Two ring-shaped electromagnets face each other, with a steel disc floating between them on a pump's shaft. Something has to hold the two at the right distance and on one axis.

- Disc: Ø80 mm, 8 mm thick, 22,020 rpm. It needs a gap of 0.4 mm to the pole faces above and below.
- Each magnet has a ground spigot, Ø81.98 mm and 3 mm high, whose end is the pole face. Around its foot lies a flat shoulder out to Ø101.
- The lower magnet also carries touchdown bearings with only 0.15 mm of clearance to the shaft, so it must line up with the upper one.
- Four M4 screws on Ø92 run from the lower magnet to threads in the upper one.
- The magnets' field must go through the disc and not around it.
- A magnet stuck at full current squeezes the joint with about 2.3 kN.
- Yearly need: 400.

The height of this ring sets both magnet gaps: 8 + 2 x (0.4 + 3) = 14.8 mm. I turn it, then grind both faces, because any error goes straight into gaps of 0.4 mm.

One bore, Ø82, is ground right through. Both spigots enter it with 0.01 mm of play all round, so the magnets are centred by the same surface. Two separate seats could be off from each other. The bore also leaves 1 mm around the spinning disc.

Both ends of the bore have a chamfer of 0.5 mm at 45°, so that the ring sits flat. Grinding leaves a small radius at the foot of each spigot: under a sharp edge, one of 0.2 mm would hold the ring 0.14 mm off the shoulder and open that gap from 0.4 to 0.54 mm. The chamfer clears a radius of up to 0.5 mm and still leaves 2.5 mm of each spigot's height to centre it.

Ordinary steel would link the outer poles and draw the field past the disc. Stainless steel 304 is practically non-magnetic, so the field stays in the disc.

The outside is Ø101, flush with the magnets' shoulders. Four Ø4.5 holes let the screws through. A squeeze of 2.3 kN on the remaining 2,538 mm² is only 0.9 MPa, so the gaps don't change under load.

The part in OpenSCAD (millimetres):

```openscad
// Yoke spacer. Sets both magnet gaps; its one ground bore centres the two yokes on each other

$fn = 96;

STACK_CIRCLE = 92;
YOKE_R = 50.5;
STEP_R = 41;
STEP_H = 3;
BORE_CHAMFER = 0.5;  // clears the grinding radius at the foot of each spigot
DISC_T = 8;
MAGNET_GAP = 0.4;
YOKE_SPACER_H = DISC_T + 2 * (MAGNET_GAP + STEP_H);

eps = 0.01;

module band(r0, r1, z0, z1) {
    translate([0, 0, z0])
        linear_extrude(z1 - z0)
            difference() {
                circle(r1, $fn = 256);
                circle(r0, $fn = 256);
            }
}

// Places n children evenly on a circle of diameter d.
module on_circle(d, n, z = 0, start = 0) {
    for (k = [0 : n - 1])
        rotate([0, 0, start + k * 360 / n])
            translate([d / 2, 0, z])
                children();
}

// A hole that runs down -z from its place.
module drill(d, depth) {
    translate([0, 0, -depth - eps])
        cylinder(d = d, h = depth + 2 * eps);
}

difference() {
    band(STEP_R, YOKE_R, 0, YOKE_SPACER_H);
    on_circle(STACK_CIRCLE, 4, YOKE_SPACER_H, 45)
        drill(4.5, YOKE_SPACER_H);
    // Chamfers at both ends of the bore
    translate([0, 0, -eps])
        cylinder(r1 = STEP_R + BORE_CHAMFER + eps, r2 = STEP_R - eps, h = BORE_CHAMFER + 2 * eps, $fn = 256);
    translate([0, 0, YOKE_SPACER_H - BORE_CHAMFER - eps])
        cylinder(r1 = STEP_R - eps, r2 = STEP_R + BORE_CHAMFER + eps, h = BORE_CHAMFER + 2 * eps, $fn = 256);
}
```
